Wet compressed air enters the top of a round filter bowl. This part has to set it spinning, so that water drops are thrown to the wall.

Interfaces, all on the bowl's axis:
- It sits round a plain 24 mm shank.
- It is held between two flat faces, each 28 mm in diameter and 3 mm apart.
- The bowl's wall around it is 39.5 mm inside at the narrowest.
- Air comes from above and leaves downward. Free passage past it: 200 mm² or more, so that it doesn't throttle a 94 mm² valve downstream.

It sees water, traces of compressor oil and -10 to 60 °C. The assembler should not have to check which side is up. We need 20,000 a year.

A ring with slanted vanes spins the air without moving parts. The ring is 28 mm outside, with a 24.2 mm hole for the shank, and is 3 mm high to fill the gap between the faces.

Sixteen vanes reach out to about 38 mm diameter, leaving 0.6 mm to the wall. Each slopes at 45° and is 1 mm thick. Measured square to the flow, the gaps average 3.6 mm by 5 mm long, so 16 of them give 287 mm².

Acetal suits water and oil, and the shape is injection moulded. For a plain two-part tool the vanes must not overlap seen from above. At the root each covers 4.4 mm of a 5.5 mm pitch, so steel can pass between them and no slides are needed.

Turned over, the ring has the same slant and spins the air the same way, so it can't be fitted wrongly.

The part in OpenSCAD (millimetres):

```openscad
// Swirl deflector.

$fn = 96;

eps = 0.01;

guide_d = 24;
deflector_r = 14;
vanes = 16;
vane_r = 19;
vane_h = 3;
vane_w = 1.4;

module vane() {
    translate([deflector_r - 1, 0, 0])
        rotate([90, 0, 90])
            linear_extrude(vane_r - deflector_r + 1)
                polygon([
                    [(vane_h - vane_w) / 2, 0],
                    [-(vane_h + vane_w) / 2, -vane_h],
                    [(vane_w - vane_h) / 2, -vane_h],
                    [(vane_h + vane_w) / 2, 0]
                ]);
}

// The same either way up
module deflector() {
    difference() {
        translate([0, 0, -vane_h])
            cylinder(r = deflector_r, h = vane_h);
        translate([0, 0, -vane_h - eps])
            cylinder(r = guide_d / 2 + 0.1, h = vane_h + 2 * eps);
    }
    for (i = [0 : vanes - 1])
        rotate([0, 0, i * 360 / vanes])
            vane();
}

deflector();
```
